At each end of every stator tooth, a cap guides the coil round the iron and insulates it; with 24 to a motor, 240,000 are needed a year. Heights count from the iron's end face and radii from the motor's axis: the tooth is 7 wide from 24.8 to 38.5 with a 1.5 peg hole at 39.3, liners of 0.2 mm lap the cap's sides for 3 mm, and a ring of 41.15 inner radius surrounds it, with a 1.7 wide lug, 3 high, reaching in to 40.8. At the rear end the cap also carries a circuit board at height 12 and two terminal pins, 1 × 12 with a knurled foot, at radius 39.7 and 2.3 either side, with their tips at 14.5, which are soldered later, before epoxy is cast round caps and pins; it must stay outside radius 22.7, bear the pull of 0.8 mm wire while winding, and insulate 680 V at up to 155 °C.

Wire tension, solder heat and 155 °C point to PPS with 40 % glass. It is injection-moulded, the mould parting at the face on the iron. One shape serves both ends, so one mould makes all 240,000.

The foot has the tooth's 7 mm width and rises straight for 3.2 mm, so the liners stand flat against it. Above that the nose is half round, and the wire bends over it without a sharp edge. Cheeks at shoe and yoke keep the turns from sliding off. Both stand 12 mm high and so carry the board.

A block 7 mm high holds the pins in blind holes that start at 2.5 mm, 4.5 mm deep. The holes are only 0.01 mm tight, which is all I ask of this brittle plastic. A hollow under the nose leaves side walls of 1.2 mm and avoids a thick lump. A 1.3 mm peg locates the cap, and a notch clears the ring's lug.

The model, in OpenSCAD:

```openscad
// End cap. Its foot has the tooth's outline, so that it sits in the socket that the liners form.

$fn = 96;
eps = 0.001;

STATOR_BORE = 45.4;
TOOTH_W = 7;
YOKE_X = 38.5;
SHOE_X = 24.8;
SHOE_ANGLE = 11;
SHOE_T = 1.2;
PEG_D = 1.3;
PEG_L = 2.5;
PEG_CHAMFER = 0.3;
CAP_PEG_X = 39.3;
LINER_T = 0.2;
CAP_RISE = 3;       // the liners' whole section laps the caps by CAP_RISE
CAP_H = 12;
CAP_DRAFT = 0.6;
CAP_X = 23.1;       // inner face
CAP_R = 41;         // outside of the terminal block
BLOCK_H = 7;        // height of the terminal block
PIN_X = 39.7;
PIN_Y = 2.3;
PIN_D = 1;
PIN_SEAT = 2.5;
PIN_FIT = 0.01;     // all that the caps' PPS bears; the pin's knurl and the potting hold it
LUG_X = 40.8;       // the rings' lugs, which carry their pegs
LUG_W = 1.7;

function polar(radius, angle) = radius * [cos(angle), sin(angle)];

SHOE_TIP = polar(STATOR_BORE / 2 + SHOE_T, SHOE_ANGLE);
CAP_CORE_X = (SHOE_X + YOKE_X) / 2;
CAP_CORE = [11.4, 4.6, 5];      // the hollow under the nose
CORE_R = 1.3;
CORE_DRAFT = 10;
TERMINALS = [[PIN_X, -PIN_Y], [PIN_X, PIN_Y]];

half = TOOTH_W / 2;
rise = CAP_RISE + LINER_T;
lean = 0.04;
shoe = ([SHOE_X, half] + SHOE_TIP) / 2;

// Convex outline, drawn in towards the top
module drafted(h, draft) {
    hull() {
        linear_extrude(eps) children();
        translate([0, 0, h - eps])
            linear_extrude(eps) offset(delta = -h * tan(draft)) children();
    }
}

// Nose that the wire bends round
module nose() {
    translate([SHOE_X - 0.5, 0, 0])
        rotate([90, 0, 90])
            linear_extrude(YOKE_X - SHOE_X + 0.8)
                polygon([
                    [-half, 0], [half, 0],
                    for (i = [0 : $fn / 2]) [0, rise] + polar(half - lean, i * 360 / $fn)
                ]);
}

// Cheeks at the shoe and at the yoke, which also carry the board
module cheeks() {
    drafted(CAP_H, CAP_DRAFT)
        polygon([
            [CAP_X, -shoe[1]], [shoe[0], -shoe[1]], [SHOE_X, -half],
            [SHOE_X, half], shoe, [CAP_X, shoe[1]]
        ]);
    drafted(CAP_H, CAP_DRAFT)
        translate([YOKE_X, -1]) square([1.6, 2]);
}

module lug_outline() {
    translate([LUG_X - 0.15, -(LUG_W + 0.3) / 2]) square([5, LUG_W + 0.3]);
}

// Terminal block, notched for the ring's lug
module terminal_block() {
    difference() {
        drafted(BLOCK_H, CAP_DRAFT)
            intersection() {
                circle(CAP_R, $fn = 720);
                translate([YOKE_X, -half]) square([5, TOOTH_W]);
            }
        hull() {
            translate([0, 0, -eps]) linear_extrude(eps) lug_outline();
            translate([0, 0, BLOCK_H])
                linear_extrude(eps) offset(r = BLOCK_H * tan(CAP_DRAFT)) lug_outline();
        }
    }
}

module core_outline() {
    offset(r = CORE_R)
        square([CAP_CORE[0] - 2 * CORE_R, CAP_CORE[1] - 2 * CORE_R], center = true);
}

module core() {
    translate([CAP_CORE_X, 0, 0])
        hull() {
            translate([0, 0, -eps]) linear_extrude(eps) core_outline();
            translate([0, 0, CAP_CORE[2] - eps])
                linear_extrude(eps)
                    offset(delta = -CAP_CORE[2] * tan(CORE_DRAFT)) core_outline();
        }
}

module peg() {
    translate([CAP_PEG_X, 0, -PEG_L])
        hull() {
            cylinder(r = PEG_D / 2 - PEG_CHAMFER, h = PEG_L);
            translate([0, 0, PEG_CHAMFER])
                cylinder(d = PEG_D, h = PEG_L - PEG_CHAMFER + eps);
        }
}

difference() {
    union() {
        nose();
        cheeks();
        terminal_block();
        peg();
    }
    for (p = TERMINALS)
        translate([p[0], p[1], PIN_SEAT]) cylinder(d = PIN_D - PIN_FIT, h = BLOCK_H);
    core();
}
```
